This is the main spring of a prosthetic foot: it carries the wearer from the ankle bracket to the toe. Measure x forwards from the ankle axis and z up from the sole; the axis is at z = 100.5.

- The bracket's flat seat slopes 17.5° down to the toe, 47 below the axis measured square to the slope. It runs from 24 behind to 30 ahead. Two M6 bolts come through 1.5 behind the axis, 15.5 each side.
- A 20 mm spring cylinder runs parallel to the seat, 36 below the axis, to 105 ahead. The blade must not touch it.
- A heel blade bolts up under the forefoot at x = 117, y = ±18, its top near z = 9.7. The nuts have 9 mm barrels and 15.5 mm heads on a 120° cone starting at z = 12.5.

Load: 1,200 N at x = 200, two million times; 2,240 N once. It fits a shell cavity of 300 × 80, in damp shoes. We need 100 a year.

The toe load bends the blade hardest where it leaves the seat: 1,200 N × 187 mm = 224 N m. With 60 mm of width and 10.2 of thickness that is 215 MPa, too much for notched aluminium over two million steps. I use continuous carbon fibre-epoxy prepreg, 50 plies of 0.17 mm, the two outermost of glass, hot-pressed to 8.5 mm. Extra short plies give the thicker root. Outline and holes are cut afterwards with diamond tools.

Ahead of the seat the blade bends 3.5° further down, so the gap under the cylinder grows from 1 mm at the bracket to about 4 at its end. A knee then brings it nearly level over the heel blade.

The nut seats are 120° cones in 16 mm counterbores. So flat a cone leaves 4.8 mm of laminate under the counterbore's wall. The nut holes have 0.04 mm of play all round for epoxy. A 2.5 mm slit from the toe to about x = 40 lets each side follow the ground. The widest place is 73 mm.

CAD program (CadQuery, mm):

```python
"""Upper blade."""

import math
import cadquery as cq

ANKLE_Z = 100.5
TILT = 17.5  # slope of the blade seat and the spring cartridge
CLEAR = {1.6: 1.8, 2: 2.4, 2.5: 2.9, 3: 3.4, 4: 4.5, 5: 5.5, 6: 6.6}
GLUE = 0.04  # play of a bonded seat
BLADE_T, SLIT = 8.5, 2.5
SEAT_W = -47  # top of the upper blade, under the ankle axis
BLADE_BACK = -30
UPPER_RUN = [(36, 0), (24, 0), (300, -3.5), (45.8, 0), (60, 16), (17.4, 0), (680, 10)]
UPPER_ROOT = [(60, 10.2), (92, 9.9)]  # length from the back, and thickness: shorter lengthwise plies swell the underside where the blade leaves the base
UPPER_LEAN = 10  # of the upper blade's chord, along which its plan is measured
UPPER_PLAN = [(-49.5, 0), (-46.5, 16), (-33.5, 26), (-7.5, 29), (36, 32.5), (79.5, 35.3), (115.5, 36.5), (145.5, 34), (175, 26.5), (199.5, 15.5), (210, 0)]
UPPER_SLIT_X = 32.5
FOREFOOT_X, FOREFOOT_Y = 117, 18
NUT_SEAT_D, NUT_SEAT_Z, NUT_RIM_Z = 16, 12.5, 17.3
NUT_D = 9
NUT_CONE = 120
BLADE_BOLT_U = -1.5
BLADE_BOLT_Y = 15.5
NUT_SLOPE = 1 / math.tan(math.radians(NUT_CONE / 2))
NUT_APEX_Z, NUT_WALL_Z = [NUT_SEAT_Z + (d - NUT_D) / 2 * NUT_SLOPE for d in (0, NUT_SEAT_D)]
SLOPE = cq.Location((0, 0, ANKLE_Z), (0, 1, 0), TILT)


def polar(r, angle):
    """A vector in the side view."""
    return cq.Vector(r * math.cos(math.radians(angle)), 0, r * math.sin(math.radians(angle)))


def plan(plane, half):
    """A closed, symmetric outline through the points of one half."""
    ring = [*half, *[(x, -y) for x, y in half[-2:0:-1]]]
    steps = [math.dist(a, b) for a, b in zip(half, half[1:])]
    steps += steps[::-1]
    parameters = [float(sum(steps[:k])) for k in range(len(steps) + 1)]
    return cq.Workplane(plane).spline(ring, periodic=True, parameters=parameters, makeWire=True)


def run(start, heading, steps, below=0):
    """Tangent lines and arcs in the side view, as edges; below: a parallel to them, to the right of the heading."""
    edges, here = [], cq.Vector(start)
    right = lambda h: polar(1, h - 90)
    for size, turn in steps:
        if turn:
            radius = math.copysign(size, turn)
            centre = here - right(heading) * radius
            spots = [centre + right(heading + turn * k / 2) * (radius + below) for k in range(3)]
            edges.append(cq.Edge.makeThreePointArc(*spots))
            heading += turn
            here = centre + right(heading) * radius
        else:
            end = here + polar(size, heading)
            edges.append(cq.Edge.makeLine(here + right(heading) * below, end + right(heading) * below))
            here = end
    return edges


def upper_line(below):
    start = (SLOPE * cq.Location((BLADE_BACK, 0, SEAT_W))).toTuple()[0]
    return run(start, -TILT, UPPER_RUN, below)


def upper_underside():
    """Flat under the bolts' washers, swelling to the root, and back to the blade's thickness at the forefoot."""
    seat, *_, knee, flat, toe = upper_line(BLADE_T)
    root = []
    for along, t in UPPER_ROOT:
        line = cq.Wire.assembleEdges(upper_line(t))
        root.append(line.positionAt(along / line.Length()))
    swell = cq.Edge.makeSpline(
        [seat.endPoint(), *root, knee.startPoint()],
        tangents=[seat.tangentAt(1), knee.tangentAt(0)],
    )
    return [seat, swell, knee, flat, toe]


def strip(top, underside):
    """Side view of a blade."""
    ends = [
        cq.Edge.makeLine(top[0].startPoint(), underside[0].startPoint()),
        cq.Edge.makeLine(top[-1].endPoint(), underside[-1].endPoint()),
    ]
    return cq.Wire.assembleEdges([*top, *underside, *ends])


CHORD = cq.Plane(cq.Location((0, 0, 0), (0, 1, 0), UPPER_LEAN))
FOREFOOT = [(FOREFOOT_X, side * FOREFOOT_Y) for side in (-1, 1)]
BLADE_BOLTS = [(BLADE_BOLT_U, side * BLADE_BOLT_Y) for side in (-1, 1)]

blade = (
    cq.Workplane("XZ")
    .newObject([strip(upper_line(0), upper_underside())])
    .toPending()
    .extrude(40, both=True)
    .intersect(plan(CHORD, UPPER_PLAN).extrude(80))
)

tip = UPPER_PLAN[-1][0]
slit = cq.Workplane(CHORD).center(tip, 0).slot2D(2 * (tip - UPPER_SLIT_X), SLIT).extrude(80)
blade = blade.cut(slit)

# bore, conical seat and wall of a forefoot nut
bore_r, seat_r = NUT_D / 2 + GLUE, NUT_SEAT_D / 2
nut = (
    cq.Workplane("XZ")
    .polyline([
        (0, 0),
        (bore_r, 0),
        (bore_r, NUT_APEX_Z + bore_r * NUT_SLOPE),
        (seat_r, NUT_WALL_Z),
        (seat_r, NUT_RIM_Z),
        (seat_r + 2, NUT_RIM_Z + 2),  # eases the rim, where the blade is pressed hardest
        (0, NUT_RIM_Z + 2),
    ])
    .close()
    .revolve(360, (0, 0), (0, 1))
)
for x, y in FOREFOOT:
    blade = blade.cut(nut.translate((x, y, 0)))

bolts = (
    cq.Workplane(cq.Plane(SLOPE))
    .workplane(offset=SEAT_W - BLADE_T)
    .pushPoints(BLADE_BOLTS)
    .circle(CLEAR[6] / 2)
    .extrude(2 * BLADE_T)
)
blade = blade.cut(bolts)

result = blade
```
